Four legs carry a 49 kg spraying drone on two skids, so we need 80,000 a year. Measure along the leg from the skid's top.

A shoe takes the leg's foot in a round socket for 22.2 mm stock, from 6 to 42 mm, with a cross bolt at 28. A brace clamps on at 172. The upper bracket grips from 394 to 494, with bolts at 408 and 472. All bolts are M5 and run fore and aft. The leg leans inward 10 degrees sideways and 8 degrees lengthwise; shoe and bracket already hold those angles.

Worst case is a 2 g landing on the front ends of both skids: 680 N straight up at the leg's foot. Mud, fertiliser and washing are daily.

A straight tube is enough, because the neighbours hold both angles. One piece then fits all four corners, and at 80,000 a year it needs only a saw and a drill jig.

I choose 6061-T6 tube, 22.2 x 1.2 mm, cut from 6 to 488 mm: 482 mm long and about 0.10 kg. The leg leans 12.7 degrees in all, so 680 N gives 150 N across it. With no help from the brace, that is 150 x 408 = 61 N m at the bracket's lower bolt. On about 330 mm³, the bolt's hole taken off, it makes 185 MPa, plus 10 MPa of thrust, against the alloy's yield of about 275.

The four 5.1 mm bolt holes are parallel, so they are drilled in one clamping. They run fore and aft, on the neutral axis of the larger, sideways bending. Paint protects the surface.

The model, in CadQuery:

```python
"""Leg."""

import cadquery as cq

LEG_D, LEG_WALL, LEG_FROM, LEG_TO = 22.225, 1.2, 6, 488  # along the leg, from the skid's top
LEG_BOLTS, CLAMP_BOLT = (28, 408, 472), 172

bolt_holes = (
    cq.Workplane("YZ")
    .pushPoints([(0, z) for z in (*LEG_BOLTS, CLAMP_BOLT)])
    .circle(5.1 / 2)
    .extrude(20, both=True)
)

leg = (
    cq.Workplane("XY")
    .workplane(offset=LEG_FROM)
    .circle(LEG_D / 2)
    .circle(LEG_D / 2 - LEG_WALL)
    .extrude(LEG_TO - LEG_FROM)
    .cut(bolt_holes)
)

result = leg
```
